Last gear in the drive of a classroom robot's wheel. Positions run outward along the axle from the robot's middle.

- Meshes with a zinc spur pinion: 19 teeth, module 0.8, 20 degrees, at 32.6 to 37.4, on a centre distance of 24.4 mm.
- Sits on a hub with a 15 mm hexagon from 35.5 to 37.8, against a flange at 37.8 that has six hollows for a gate stub, 10.5 mm from the axis, one opposite the middle of each flat.
- A fixed bearing tower, 25.1 mm across, stands inside it and ends at 35.5. It must not touch.
- Torque 0.34 N m when a child holds the wheel; normally 0.2 N m at 68 rpm, both ways.
- It slides inward into mesh together with the hub, where the fitter can't see the teeth.
- No lubrication in service; 10,000 a year.

The centre distance settles the tooth count: 2 x 24.4 / 0.8 - 19 = 42. Acetal runs well against zinc without grease, and moulding gives the teeth directly.

The pinion lies beside the bearing tower, while the hexagon lies beyond the tower's end. The gear is therefore a cup: teeth 5.2 mm long that reach back over the tower, and a 1.8 mm web at the outer end. This leaves 0.5 mm to the tower's end and about 0.7 mm round it. The hexagonal bore is 14.94 mm, a 0.06 mm press.

A held wheel puts 0.34 / 0.0168 = 20 N on a tooth. With about 3.5 mm of full contact that is 20 / (3.5 x 0.8 x 0.4) = 18 MPa, under a third of what acetal yields at.

The tooth ends that meet the pinion first are pointed, so they slip into mesh blind. Each tooth is thinned by 0.1 mm for backlash. The gate goes on the web's outer face, away from the teeth: 10.5 mm from the axis and opposite the middle of a flat, where one of the flange's hollows takes its stub.

CAD program (FreeCAD, mm):

```python
"""Output gear. A cup that reaches back over the bearing tower; its web is pressed onto the hub's hexagon."""

import math
import FreeCAD as App
import Part
from FreeCAD import Vector

DRAFT = 0.6  # degrees, on the cup's bore; the teeth and the hexagon have none
MODULE = 0.8
GEAR_TEETH = 42
BACKLASH = 0.2
GEAR_Z = 32.6
GEAR_WEB = 1.8
GEAR_CUP_R = 13.2
TOOTH_LAND, TOOTH_POINT = 0.45, 30  # the ends of the teeth that meet first are pointed
HEX_GRIP = 0.06
HUB_FLANGE_Z = 37.8
HUB_HEX = 15


def tan(degrees):
    return math.tan(math.radians(degrees))


def polar(r, degrees):
    return Vector(r * math.cos(math.radians(degrees)), r * math.sin(math.radians(degrees)), 0)


def outline(points):
    """A flat shape through these corners."""
    return Part.Face(Part.makePolygon([*points, points[0]]))


def post(r, z0, z1, lean=DRAFT):
    """A round pin or hole with draft: radius r at z0, wider at z1."""
    height = abs(z1 - z0)
    return Part.makeCone(r, r + height * tan(lean), height, Vector(0, 0, z0), Vector(0, 0, z1 - z0))


def involute(teeth):
    """Spur teeth of 20 degrees; one is centred on +x."""
    pitch_r = MODULE * teeth / 2
    base_r, root_r, tip_r = pitch_r * math.cos(math.radians(20)), pitch_r - 1.25 * MODULE, pitch_r + MODULE

    def unwound(r):
        a = math.acos(min(base_r / r, 1))
        return math.tan(a) - a

    def half(r):
        return math.degrees((math.pi * MODULE / 2 - BACKLASH / 2) / (2 * pitch_r) + unwound(pitch_r) - unwound(r))

    low = max(base_r, root_r + 0.3 * MODULE)
    radii = [low, (low + tip_r) / 2, tip_r]
    foot = half(low) + math.degrees(0.12 * MODULE / root_r)
    step = 360 / teeth
    edges = []
    for k in range(teeth):
        mid = k * step
        rise = [polar(r, mid - half(r)) for r in radii]
        fall = [polar(r, mid + half(r)) for r in reversed(radii)]
        edges += [
            Part.LineSegment(polar(root_r, mid - foot), rise[0]).toShape(),
            Part.Arc(*rise).toShape(),
            Part.LineSegment(rise[-1], fall[0]).toShape(),
            Part.Arc(*fall).toShape(),
            Part.LineSegment(fall[-1], polar(root_r, mid + foot)).toShape(),
            Part.LineSegment(polar(root_r, mid + foot), polar(root_r, mid + step - foot)).toShape(),
        ]
    return Part.Face(Part.Wire(edges))


def tooth_points(teeth, z, way):
    """Wedges between the teeth, which point their ends at z; way: where the teeth lie from there."""
    root_r, half = MODULE * (teeth / 2 - 1.25), (math.pi * MODULE - TOOTH_LAND) / 2
    start, end = root_r + 0.1, root_r + 3 * MODULE
    corners = [(-half, z - way), (half, z - way), (half, z), (0, z + way * half / tan(TOOTH_POINT)), (-half, z)]
    wedge = outline([Vector(start, y, h) for y, h in corners]).extrude(Vector(end - start, 0, 0))
    return [wedge.rotated(Vector(0, 0, 0), Vector(0, 0, 1), 360 * (k + 0.5) / teeth) for k in range(teeth)]


web = HUB_FLANGE_Z - GEAR_WEB
height = Vector(0, 0, HUB_FLANGE_Z - GEAR_Z)
hex_r = (HUB_HEX - HEX_GRIP) / 2 / math.cos(math.radians(30))

part = involute(GEAR_TEETH).extrude(height)
part = part.cut(outline([polar(hex_r, 60 * k) for k in range(6)]).extrude(height))
part.translate(Vector(0, 0, GEAR_Z))
part = part.cut(post(GEAR_CUP_R, web, GEAR_Z - 1))
part = part.cut(tooth_points(GEAR_TEETH, GEAR_Z, 1))

result = part
Part.show(result)
```
